Liquid nitrogen has to take heat out of the sample stage in our probe station. This part is where it boils: a block between the steel cover that brings the nitrogen and the heater block above.

Use the joint with the cover as datum. The cover is 50 mm across, with a central pilot of 27.94 mm that stands 1 mm up into your part. Nitrogen enters and leaves through two 3.2 mm holes in the pilot, 7.5 mm either side of the axis. That joint is permanent and must not leak into the vacuum outside; the pressure inside reaches 0.5 bar gauge.

The heater block, 54 mm across, is pressed flat onto your top face, except over a channel 21 mm wide through its middle. Four M3 screws on a 21.5 mm radius, at 45° to the line of the nitrogen holes, pass through with 280 N each. The stage runs from -160 to 450 °C. A shield with a 51 mm hole is later lowered over the block. Build rate: 60 a year.

Heat has to spread from the pressed top face to a small pool of nitrogen, so the block is OFHC copper, which also stays sound in a vacuum braze. It is a turned disc, 50 mm across and 7 mm thick, in which the boiler is milled.

The boiler is 25 mm wide. Four fins, 2 mm thick and 9 mm long, stand 3 mm apart and run from inlet toward outlet, so nitrogen flows between them. They are 3.5 mm high, reach the cover's pilot and add 4 × 20.3 × 3.5 = 284 mm² of wall. Their ends stay 2.1 mm clear of the nitrogen holes.

The roof is 2.5 mm thick. Against vacuum it carries 0.15 MPa: 1.24 × 0.15 × 12.5² / 2.5² = 4.6 MPa, low enough for soft copper.

A 28 mm recess centres the cover. The screw holes are plain 3.4 mm, since annealed copper would not hold a thread. The top is lapped after brazing, because in vacuum a gap does not conduct.

The part in build123d (millimetres):

```python
"""Cooling block."""

from build123d import *

CLEAR = {2: 2.4, 2.5: 2.9, 3: 3.4, 4: 4.5, 6: 6.6}
COOLER_D = 50
COOLER_T = 7
COOLER_PILOT_D = 28
COOLER_PILOT_H = 1
BOILER_D, BOILER_H, FINS, FIN_PITCH, FIN_L, FIN_T = 25, 4.5, 4, 5, 9, 2
TABLE_SCREW_R = 21.5
UPRIGHT = (Align.CENTER, Align.CENTER, Align.MIN)


def within(frames, places):
    """Each of the places in each of the frames."""
    listed = lambda v: v if isinstance(v, list) else [v]
    return [frame * place for frame in listed(frames) for place in listed(places)]


def raised(places, height):
    return within(places, Pos(0, 0, height))


def circle_of(radius, count, start=0):
    return [Rot(0, 0, start + 360 * k / count) * Pos(radius, 0, 0) for k in range(count)]


TABLE_SCREWS = circle_of(TABLE_SCREW_R, 4, 45)


def boss(d, start, end, places=Pos()):
    with Locations(*raised(places, start)):
        Cylinder(d / 2, end - start, align=UPRIGHT)


def drill(places, d, depth):
    """Holes that run from each place against its z."""
    with Locations(*raised(places, -depth)):
        Cylinder(d / 2, depth, align=UPRIGHT, mode=Mode.SUBTRACT)


def bore(d, start, end):
    drill(Pos(0, 0, end), d, end - start)


with BuildPart() as block:
    boss(COOLER_D, 0, COOLER_T)
    bore(COOLER_PILOT_D, 0, COOLER_PILOT_H)
    with BuildSketch():
        Circle(BOILER_D / 2)  # the nitrogen boils between four fins
        with GridLocations(FIN_PITCH, 0, FINS, 1):
            SlotOverall(FIN_L, FIN_T, rotation=90, mode=Mode.SUBTRACT)
    extrude(amount=BOILER_H, mode=Mode.SUBTRACT)
    drill(raised(TABLE_SCREWS, COOLER_T), CLEAR[3], COOLER_T)

result = block.part
```
